Background: a small wrist shaft in a robot runs in two ball bearings. Their inner rings have to be held apart while an end screw clamps the whole stack.

- Shaft: 8 mm diameter.
- Bearings: 8 × 19 × 6; the inner rings' shoulders are 11.5 mm across.
- The outer rings are held apart by a fixed spacer 13 mm long with a 16 mm bore, which does not turn.
- Clamping force from the M3 end screw: about 1 kN.
- Speed up to 4,300 rpm, lightly oiled.
- Two per robot, so 3,000 a year.

Length is what matters here. At 13 mm, equal to the outer spacer, the end screw clamps the rings without forcing the balls sideways. Both ends are faced square for the same reason. Equal has to mean within 0.02 mm, so both spacers must be held to 13 ±0.01 mm: the bearings have only a few hundredths of end play, and at the usual ±0.2 mm a short inner spacer would put the screw's 1 kN through the balls.

An outside diameter of 11 mm stays on the inner ring's shoulder, clear of the seals, and leaves 2.5 mm to the fixed spacer. The 8.2 mm bore slides over the shaft without locating on it. The ring's section is π/4 × (11² − 8.2²) = 42 mm², so 1 kN presses it with only 24 MPa.

Nothing asks for strength or hardness. Free-cutting steel, turned from 12 mm bar in a collet, gives the cleanest faces for the least machine time. Tumbling takes off the burrs, and oil keeps off rust.

The model, in CadQuery:

```python
"""Inner spacer."""

import cadquery as cq

M5_SHAFT = 8  # motors of the robot's last two axes; the wrist shaft is as thick as theirs
PULLEY_HUB, PULLEY_FOOT = 11, 43
SMALL_BEARING = (8, 19, 6)
OUTER_BEARING, INNER_BEARING = PULLEY_FOOT - SMALL_BEARING[2], 18

INNER_SPACER = (PULLEY_HUB, M5_SHAFT + 0.2)

z0 = INNER_BEARING + SMALL_BEARING[2]

result = (
    cq.Workplane("XY", origin=(0, 0, z0))
    .circle(INNER_SPACER[0] / 2)
    .circle(INNER_SPACER[1] / 2)
    .extrude(OUTER_BEARING - z0)
)
```
